- Upright plate inside two small brackets on a robot platform's deck. Each bracket holds up a flat pad for the plant's own fittings.
- Datum: the deck's top face and the bracket's middle line.
- Pad underside: 210 mm above the deck.
- Front bracket: two of these plates, each meeting a side plate whose inner face is 80 mm from the middle line. The other side is open, under a pad 200 mm wide.
- Rear bracket: one plate, across the end of two side plates, under a pad 160 mm wide.
- One shape should serve all three places.
- Load: 500 N on each pad.
- 900 a year; indoor hall.

One shape for three places fixes the width. In the front bracket the plate has to reach the side plate, 80 mm from the middle. In the rear one it can be no wider than the 160 mm pad. A rectangle of 160 × 210 mm does both. It has no left or right and no top or bottom, so it can't be welded in wrongly.

It is laser-cut from S235, 20 mm thick, and painted after welding. Even with all 500 N on one plate, the stress is 500 / (160 × 20) = 0.16 MPa. There are no holes, since all its edges are either welded or free.

CAD program (CadQuery, mm):

```python
"""Pillar web, drawn lying flat: x runs from the bracket's middle line, y up from the deck, z through the thickness."""

import cadquery as cq

PILLAR_H = 210
PILLAR_T = 20
PILLAR_WIDTH = 160

result = cq.Workplane("XY").box(PILLAR_WIDTH, PILLAR_H, PILLAR_T, centered=(True, False, False))
```
